Design the right flank of a small driverless car's body, between nose, roof and tail, whose surfaces it continues across 2 mm gaps; 60 a year. Positions run rearward (x) and up (z) from the ground midway between the axles.

The 450 mm tyres turn about x = ±665, z = 225. Behind the panel a lid 456 mm square must come out sideways between frame hoops at x = -312 and 212, just above z = 700. A hatch 3 mm thick covers that way out. It stands 3.5 mm off the panel and should lie nearly flush, with screws into 10 mm rubber nuts at (-316, 774) and (340, 852). Sensors need 40 mm holes at (-548, 516) and (665, 520), and one of 20 mm at (-416, 700). Brackets and a rib over the hatchway are bonded behind. It meets sun, frost and rain.

The surface curves both ways, and 60 a year won't pay for an injection mould. So the panel is vacuum-formed from ABS with a 4 mm wall, trimmed and drilled on a router, and painted. The smooth inner face stays free for the bonded brackets, so none of their screws shows.

The hatchway is about 880 mm long and 340 mm high, which lets the lid slide out and leaves room for hands. It leaves only a narrow strip under the roof, which the rib stiffens. Around it the surface steps in by 6 mm, so the hatch, 6.5 mm out in all, ends almost flush. Toward the front the surface sinks up to 18 mm further, and the hatch follows it.

Wheel arches of 254 mm radius leave at least 20 mm round the tyres at ride height. The sensor holes are bored square to the skin, so that flanges and nuts sit flat. A scoop up to 24 mm deep runs above the sill.

The part in build123d (millimetres):

```python
"""Right side panel."""

import math
from bisect import bisect
from functools import cache
from build123d import *

AXLE_Z = 225
SIDE_ROWS = [(0, 499), (400, 499), (520, 499), (700, 489), (850, 464), (1000, 423), (1150, 368)]  # z, half width
PLAN_ROWS = [(-900, 92), (-600, 40), (-300, 10), (0, 0), (300, 9), (600, 44), (900, 105)]  # x, how far the side draws in
ROOF_ROWS = [(-700, 962), (-480, 1045), (-250, 1096), (0, 1108), (250, 1095), (400, 1068), (520, 1019), (650, 921), (760, 820)]  # x, z
NOSE_ROWS = [(100, -950, 0), (240, -956, 2), (340, -936, 7), (440, -870, 18), (600, -765, 40), (740, -700, 58),
             (830, -652, 53), (930, -622, 44), (1050, -606, 38)]  # z, x, bow
TAIL_ROWS = [(100, 830), (260, 872), (370, 876), (495, 836), (618, 762), (740, 682), (850, 600)]  # z, x
BROW_ROWS = [(740, 610), (790, 660), (825, 686), (855, 692), (950, 684)]  # z, x
BOW_Y = 300  # bows, corners and crowns are the fall at this distance from the middle
ROOF_CROWN, TAIL_BOW, TAIL_CORNER, BROW_BOW, BROW_CORNER = 15, 18, 7, 18, 3
NOSE_ROUND, TAIL_ROUND, PEAK_ROUND, SHOULDER_ROUND, BROW_BLEND, LAND_ROUND = 270, 80, 66, 42, 40, 8
DECK_Z = 1085  # height of the flat on the roof
DECK_SWELL = 6  # raises the roof ahead of the flat, to carry it further forward
DISPLAY_LAND, TAIL_LAND = (580, 952, 37), (746, 615, 58)  # x and z of the middle, slope
FRONT_ARCH_X, REAR_ARCH_X, ARCH_R = -668, 656, 254
FRONT_WING_ROWS = [(-40, 268, 1), (0, 268, 1.15), (40, 268, 1), (90, 269, 0.85), (130, 300, 1.22), (170, 282, 1.3), (220, 270, 1.35)]  # angle, lip, flare
REAR_WING_ROWS = [(-40, 268, 0.05), (0, 268, 0.35), (40, 268, 0.55), (80, 270, 0.95), (120, 272, 1.6), (160, 272, 1.5), (220, 270, 1.4)]
FRONT_FACE, REAR_FACE = (532, -480, 0.08, 1400), (542, 580, 0.11, 1750)  # half width, where, lean, radius in plan
FRONT_CREST, REAR_CREST = (410, 0.5, 650), (405, 0.65, 1000)  # y, inward slope, fullness
CREST_ROUND, LIP_ROUND, FRONT_BLEND, REAR_BLEND = 60, 26, 85, 60
SCOOP = (-370, 340, 185, 390, 24)  # x from, to, z from, to, depth
DISH_ROWS = [(-385, 796, 552), (-280, 838, 546), (-100, 884, 539), (70, 909, 535), (210, 920, 545), (340, 917, 596),
             (440, 888, 666), (510, 826, 720), (562, 758, 758)]  # x, top, bottom
DISH_FRONT_ROWS = [(540, -322), (660, -369), (760, -387), (850, -388)]  # z, x
DISH_STEP, DISH_DEPTH = 6, 18
WALL = 4
BOND = 0.1
NET_PITCH = 12
SIDE_OUTLINE = [(-640, 112, 0), (-640, 441, 0), (-392, 808, 50), (-150, 890, 1200), (150, 933, 1500), (420, 931, 230), (605, 718, 100),
                (740, 452, 0), (740, 112, 0), (300, 112, 30), (250, 135, 30), (-290, 135, 30), (-340, 112, 30)]
SIDE_ENDS = [(100, -650, 750), (460, -645, 750), (660, -510, 652), (760, -445, 590), (950, -350, 500)]  # z, x from, to
SERVICE_OPENING = [(-358, 745, 12), (-292, 745, 15), (-285, 815, 12), (-145, 857, 900), (150, 901, 1200), (315, 900, 12), (315, 828, 20), (365, 828, 20),
                   (365, 893, 12), (420, 878, 120), (528, 759, 8), (262, 560, 300), (-310, 569, 35), (-356, 665, 300)]
HATCH_SCREWS = [(340, -448, 852), (-316, -446, 774)]
SIDE_SONARS = [(-548, -506, 516), (665, -552, 520)]
PILLAR_SONAR = (-416, -467, 700)
SENSOR_HOLE = 20.2
HOLDER_D = 44
HOLDER = (40, 25, 8, 3)


def curve(rows, column=1):
    """A smooth curve through rows of (station, value, ...); it runs straight on past its ends."""
    us, vs = [r[0] for r in rows], [r[column] for r in rows]
    steps = [b - a for a, b in zip(us, us[1:])]
    rates = [(b - a) / h for a, b, h in zip(vs, vs[1:], steps)]
    slopes = [rates[0], *((p * k + q * h) / (h + k) for p, q, h, k in zip(rates, rates[1:], steps, steps[1:])), rates[-1]]

    def value(u):
        i = bisect(us, u) - 1
        if i < 0 or i == len(steps):
            i = max(i, 0)
            return vs[i] + slopes[i] * (u - us[i])
        t = (u - us[i]) / steps[i]
        return vs[i] + steps[i] * t * (rates[i] * t * (3 - 2 * t) + (1 - t) * (slopes[i] * (1 - t) - slopes[i + 1] * t))
    return value


def rounded(a, b, width):
    """Height over what lies behind both of two faces, their edge rounded off over that width."""
    return max(a, b) + max(1 - abs(a - b) / width, 0) ** 3 * width / 6


def blended(a, b, width):
    """Height over two bodies that are joined by a blend of that width."""
    return -rounded(-a, -b, width)


def ease(u, start, end):
    t = min(max((u - start) / (end - start), 0), 1)
    return t * t * (3 - 2 * t)


side_y, plan_in, roof_z, tail_x, brow_x = (curve(r) for r in (SIDE_ROWS, PLAN_ROWS, ROOF_ROWS, TAIL_ROWS, BROW_ROWS))
nose_x, nose_bow = curve(NOSE_ROWS), curve(NOSE_ROWS, 2)
dish_top, dish_bottom, dish_front = curve(DISH_ROWS), curve(DISH_ROWS, 2), curve(DISH_FRONT_ROWS)
front_wing = (curve(FRONT_WING_ROWS), curve(FRONT_WING_ROWS, 2), *FRONT_CREST)
rear_wing = (curve(REAR_WING_ROWS), curve(REAR_WING_ROWS, 2), *REAR_CREST)


def wing(out, y, up, face, lip, flare, crest, inward, fullness):
    """A wing, swept round its wheel: it flares from the lip of its face up to a crest, and falls from there toward the middle."""
    angle = 90 - math.degrees(math.atan2(out, up))
    r, slope = math.hypot(out, up) - lip(angle), flare(angle)
    rise = lambda depth: slope * depth * (1 - depth / fullness)
    outer = (r - rise(min(face - y, 250))) / math.hypot(1, slope)
    inner = (r - rise(face - crest) + inward * (crest - y)) / math.hypot(1, inward)
    return rounded(rounded(outer, inner, CREST_ROUND), y - face, LIP_ROUND)


def wing_face(x, z, width, widest_x, lean, radius):
    return width + lean * (z - AXLE_Z) - (x - widest_x) ** 2 / (2 * radius)


def over(x, z, land):
    x0, z0, angle = land
    return (x - x0) * math.sin(math.radians(angle)) + (z - z0) * math.cos(math.radians(angle))


def body_form(x, y, z):
    """Height of a point over the body: a cabin of side, nose, tail, brow and roof, with three flat lands and four wings."""
    y = abs(y)
    bow = (y / BOW_Y) ** 2
    tail = rounded(x - tail_x(z) + TAIL_BOW * bow + TAIL_CORNER * bow ** 3, 1.2 * over(x, z, TAIL_LAND), LAND_ROUND)
    tail = blended(tail, x - brow_x(z) + BROW_BOW * bow + BROW_CORNER * bow ** 3, BROW_BLEND)
    cabin = rounded(y - side_y(z) + plan_in(x), nose_x(z) + nose_bow(z) * bow - x, NOSE_ROUND)
    cabin = rounded(cabin, 0.8 * tail, TAIL_ROUND)
    land = 1.25 * over(x, z, DISPLAY_LAND)
    swell = DECK_SWELL * ease(x, -420, -320) * ease(x, -150, -270) * ease(y, 245, 170) if -420 < x < -150 else 0
    roof = rounded(z - roof_z(x) - swell + ROOF_CROWN * bow, land - LAND_ROUND, LAND_ROUND)
    cabin = rounded(rounded(cabin, rounded(roof, z - DECK_Z, LAND_ROUND), PEAK_ROUND + SHOULDER_ROUND * bow), land, LAND_ROUND)
    if x < 0:
        return blended(cabin, wing(FRONT_ARCH_X - x, y, z - AXLE_Z, wing_face(x, z, *FRONT_FACE), *front_wing), FRONT_BLEND)
    return blended(cabin, wing(x - REAR_ARCH_X, y, z - AXLE_Z, wing_face(x, z, *REAR_FACE), *rear_wing), REAR_BLEND)


def side_form(x, y, z):
    """The body's side with the scoop over the sill and the dish in which the hatch lies."""
    x0, x1, z0, z1, depth = SCOOP
    scoop = depth * ease(x, x0, x0 + 110) * ease(x, x1, x1 - 90) * ease(z, z0, z0 + 45) * ease(z, z1, z0 + 45)
    upper = blended(dish_top(x) - z, x - dish_front(z), 50)
    dish = DISH_STEP * ease(blended(upper, z - dish_bottom(x), 60), -24, 12)
    return body_form(x, y, z) + scoop + dish + DISH_DEPTH * ease(upper, 2, 48) * ease(z - dish_bottom(x), 0, 50) * ease(x, 330, -330)


def normal(form, x, y, z):
    here = form(x, y, z)
    return Vector(form(x + 0.001, y, z) - here, form(x, y + 0.001, z) - here, form(x, y, z + 0.001) - here).normalized()


def meet(form, start, way, reach=100.0):
    """How far along a ray from inside a form its surface lies."""
    height = lambda t: form(start[0] + way[0] * t, start[1] + way[1] * t, start[2] + way[2] * t)
    for _ in range(60):
        here = height(reach)
        if abs(here) < 1e-4:
            break
        reach -= max(min(here / max(100 * (height(reach + 0.01) - here), 0.15), 40), -40)
    return reach


def waterlines(form, starts, way):
    """Points and normals of level sections, met along one way from rows of points inside the form."""
    rows = [[Vector(*start) + Vector(way) * meet(form, start, way) for start in row] for row in starts]
    return [[(p, normal(form, *p)) for p in row] for row in rows]


@cache
def side_lines(z0, z1):
    front, rear = curve(SIDE_ENDS), curve(SIDE_ENDS, 2)
    levels = [k * NET_PITCH for k in range(z0 // NET_PITCH, z1 // NET_PITCH + 1)]
    return waterlines(side_form, [[(front(z) + (rear(z) - front(z)) * k / 120, -300, z) for k in range(121)] for z in levels], (0, -1, 0))


def spline(points):
    return Edge.make_spline(points, parameters=list(range(len(points))))


def lofted(sections):
    """A loft through sections that each lie between two rows of points."""
    wires = [Wire([spline(a), Edge.make_line(a[-1], b[-1]), spline(b[::-1]), Edge.make_line(b[0], a[0])]) for a, b in sections]
    ends = [Face.make_surface_from_curves(spline(a), spline(b)) for a, b in (sections[0], sections[-1])]
    return Solid(Shell([*Solid.make_loft(wires).faces()[:4], *ends]))


def skin(rows, outer, inner):
    """The wall between two heights over a form."""
    return lofted([[[p + n * height for p, n in row] for height in (outer, inner)] for row in rows])


def seat(form, near, height=0.0, size=(0, 0), along=None, facing=1, hole=0):
    """The plane on which a flat foot of that size lies, at a height over the form; facing -1 for a foot inside, hole for one that covers a hole."""
    point = Vector(near)
    for _ in range(3):
        n = normal(form, *point)
        point += n * meet(form, tuple(point), tuple(n), 0.0)
    along = Vector(along) if along else Vector(0, 0, 1).cross(n)
    plane = Plane(point, along - n * along.dot(n), n)
    rim = [plane.from_local_coords((a / 2 * math.cos(k * math.pi / 8), b / 2 * math.sin(k * math.pi / 8))) for a, b in (size, (hole, hole)) for k in range(16 if a else 1)]
    rise = max(facing * meet(form, tuple(p), tuple(n), 0.0) for p in rim)
    return plane.offset(height + facing * (rise + (BOND / 2 if size[0] else 0)))


side_sonars = [seat(side_form, p, glue, (HOLDER_D, HOLDER_D), hole=HOLDER[0]) for p, glue in zip(SIDE_SONARS, (1.2 * BOND, 0))]
pillar_sonar = seat(side_form, PILLAR_SONAR, 0, (24, 24))
hatch_screws = [seat(side_form, p, 0, (11, 11)) for p in HATCH_SCREWS]


def outline(corners, grow=0):
    """A face through corners (u, v, radius), grown by so much all round."""
    with BuildSketch() as sketch:
        Polygon(*[c[:2] for c in corners], align=None)
        for u, v, radius in corners:
            if radius:
                fillet(sketch.vertices().sort_by_distance((u, v, 0))[0], radius)
        if grow:
            offset(amount=grow, kind=Kind.INTERSECTION)
    return sketch.sketch


def discs(d, *centres):
    with BuildSketch() as sketch:
        with Locations(*centres):
            Circle(d / 2)
    return sketch.sketch


def prism(plane, face, start=-1300, end=1300):
    """A face drawn on a plane, from start to end along its normal."""
    return [Solid.extrude(plane.offset(start).from_local_coords(f), plane.z_dir * (end - start)) for f in face.faces()]


def bores(seats, d):
    """Holes square to the skin."""
    return [Solid.make_cylinder(d / 2, 24, plane.offset(-18)) for plane in seats]


def arches():
    return discs(2 * ARCH_R, (FRONT_ARCH_X, AXLE_Z), (REAR_ARCH_X, AXLE_Z))


@cache
def make_left_side_panel():
    with BuildPart() as panel:
        add(skin(side_lines(100, 950), 0, -WALL))
        add(prism(Plane.XZ, outline(SIDE_OUTLINE)), mode=Mode.INTERSECT)
        add(prism(Plane.XZ, arches()) + prism(Plane.XZ, outline(SERVICE_OPENING)), mode=Mode.SUBTRACT)
        add(bores(side_sonars, HOLDER[0]) + bores([pillar_sonar], SENSOR_HOLE) + bores(hatch_screws, 10), mode=Mode.SUBTRACT)
    return panel.part


left = make_left_side_panel()

with BuildPart() as right:
    mirror(left, about=Plane.XZ)

result = right.part
```
